Fill the space beside the rear of the pressure hull with buoyancy; we want at least 0.17 kg of lift per side at 100 m depth (1 MPa). Two per vehicle, 120 a year, and one part should serve both flanks.

Datum: the hull's axis, and the rear face of the cradle that the float butts against.
- Hull: radius 42 mm, ending 55 mm behind the datum. Behind it, cable plugs reach 34.5 mm from the axis.
- Outboard: a duct wall runs straight from 87 mm off the axis at 5 mm back to 58 mm at 92 mm back. Stop there.
- A vertical screw post, 11 mm across, stands 62 mm out and 58 mm back. The float is fitted to the hull first, and the hull is then lowered past the post.
- Height: 42 mm below the axis to 38 mm above it.
- A 4 mm rod, parallel to the axis, 47 mm out and 29 mm below, holds the float.

The hull curves away above and below its axis, but the lift is reached without filling that room, so I make the float a straight-sided block, milled in plan from rigid closed-cell PVC board. The board weighs 100 kg/m³ and bears 2 MPa, twice the pressure at depth.

The block is 79 mm high and 92 mm long. Its flat inner face passes the hull with 0.3 mm of gap at the height of the axis, then steps in to 36.5 mm from the axis behind the cap, 2 mm clear of the plugs. Outboard it tapers along the duct with 1 mm to spare.

An 18 mm wide notch, open to the outside, lets the screw post pass as the hull goes down.

The plan area is about 2,750 mm², so the volume is 0.21 litres and the lift 0.21 × 0.9 = 0.19 kg.

Turned over, the block fits the other flank, but the rod would then miss its hole. So there are two 4.5 mm holes, 27 mm above and below mid-height. They are drilled from both ends, as 92 mm is a long way for a thin drill in foam.

The model, in FreeCAD:

```python
"""Quarter float, as it lies on the port flank.

x runs outboard from the hull's axis, and y aft, with the cradle's rear face at y = 300. z = 0 is the block's mid-height, 2 mm below the hull's axis.
"""

import math

import FreeCAD as App
import Part
from FreeCAD import Vector

SIDES = (1, -1)
PY = Vector(0, 1, 0)
CLEAR = {2: 2.4, 3: 3.4, 4: 4.5, 5: 5.5, 6: 6.6}
AXIS_Z = 140  # seam, hull, lamps and stern thrusters
WALL = 2.5
SHELL_END = 462
DUCT_T = 1.8
SEAM_BOSSES = [(s * x, y) for x, y in [(41, 24), (92, 117), (93, 160), (62, 358), (22, 442)] for s in SIDES]
SCOOP_MOUTH = 305
SCOOP_FLOOR = 89
SCOOP_Z = (128, 165)
FRAME_T = 4
LEDGE_Z = 180.5
TUBE_D = 84
TUBE_Y = (109, 349)
CAP_FLANGE = 6
CRADLE_Y = (160, 292)
CRADLE_T = 16
KEEL_CABLE_X = 31
AFT_FLOAT_X = 88
QUARTER_FLOAT_END, QUARTER_FLOAT_Z = 392, 98.5
FLOAT_ROD = (47, -29)
FLOAT_GAP = 0.3
NOZZLE_BORE = 59.6
STERN_AT = (68, 484)

REAR_FACE = TUBE_Y[1] + CAP_FLANGE
QUARTER_FLOAT_Y = CRADLE_Y[1] + CRADLE_T / 2


def rounded_outline(corners):
    """A polygon of (x, y, corner radius)."""
    points = [Vector(x, y, 0) for x, y, _ in corners]
    starts, ends, arcs = [], [], []
    for i, (x, y, r) in enumerate(corners):
        corner = points[i]
        back = (points[i - 1] - corner).normalize()
        ahead = (points[(i + 1) % len(points)] - corner).normalize()
        if r:
            half = back.getAngle(ahead) / 2
            start = corner + back * (r / math.tan(half))
            end = corner + ahead * (r / math.tan(half))
            middle = corner + (back + ahead).normalize() * (r / math.sin(half) - r)
            arcs.append(Part.Arc(start, middle, end).toShape())
        else:
            start = end = corner
            arcs.append(None)
        starts.append(start)
        ends.append(end)
    edges = []
    for i, arc in enumerate(arcs):
        edges.append(Part.LineSegment(ends[i - 1], starts[i]).toShape())
        if arc:
            edges.append(arc)
    return Part.Face(Part.Wire(edges))


FRAME_Y = SHELL_END - FRAME_T
STERN_DUCT_R = NOZZLE_BORE / 2 + 0.2
STERN_DUCT = [(SCOOP_MOUTH, SCOOP_FLOOR, SCOOP_Z, 1), (FRAME_Y, STERN_AT[0] - STERN_DUCT_R, (AXIS_Z - STERN_DUCT_R, AXIS_Z + STERN_DUCT_R), STERN_DUCT_R - 2)]  # y, inner wall, floor and roof, corner radius


def duct_wall_x(y):
    """The inboard face of the port stern duct's wall."""
    (y0, x0, *_), (y1, x1, *_) = STERN_DUCT
    return x0 + (x1 - x0) * (y - y0) / (y1 - y0) - DUCT_T


FLOAT_TOP = LEDGE_Z - WALL - AXIS_Z - 0.5
FLOAT_KEEL = KEEL_CABLE_X + 4
QUARTER_FLOAT_H = AXIS_Z + FLOAT_TOP - QUARTER_FLOAT_Z
QUARTER_ROD_HOLES = [Vector(FLOAT_ROD[0], QUARTER_FLOAT_END, s * (AXIS_Z + FLOAT_ROD[1] - QUARTER_FLOAT_Z - QUARTER_FLOAT_H / 2)) for s in SIDES]  # two, so that it fits either flank


def quarter_float_outline():
    """In plan, between the hull and the stern duct."""
    hull, plugs, step = TUBE_D / 2 + FLOAT_GAP, FLOAT_KEEL + 1.5, REAR_FACE + 12
    corners = [(hull, QUARTER_FLOAT_Y, 1), (AFT_FLOAT_X - 2, QUARTER_FLOAT_Y, 2), (AFT_FLOAT_X - 2, SCOOP_MOUTH, 0), (duct_wall_x(QUARTER_FLOAT_END) - 1, QUARTER_FLOAT_END, 2), (plugs, QUARTER_FLOAT_END, 2), (plugs, step, 2), (hull, REAR_FACE + 2, 10)]
    # round inboard end, open towards the duct
    x, y = SEAM_BOSSES[6]
    x, r, length = x + 10 - 14 / 2, 18 / 2, 14
    fore, aft = Vector(x, y - r, 0), Vector(x, y + r, 0)
    along = Vector(length, 0, 0)
    slot = Part.Face(Part.Wire([
        Part.Arc(aft, Vector(x - r, y, 0), fore).toShape(),
        Part.LineSegment(fore, fore + along).toShape(),
        Part.LineSegment(fore + along, aft + along).toShape(),
        Part.LineSegment(aft + along, aft).toShape(),
    ]))
    return rounded_outline(corners).cut(slot).Faces[0]


block = quarter_float_outline().translated(Vector(0, 0, -QUARTER_FLOAT_H / 2)).extrude(Vector(0, 0, QUARTER_FLOAT_H))
for point in QUARTER_ROD_HOLES:
    length = QUARTER_FLOAT_END - QUARTER_FLOAT_Y
    block = block.cut(Part.makeCylinder(CLEAR[4] / 2, length + 2, point + PY, PY * -1))

result = block
Part.show(result)
```
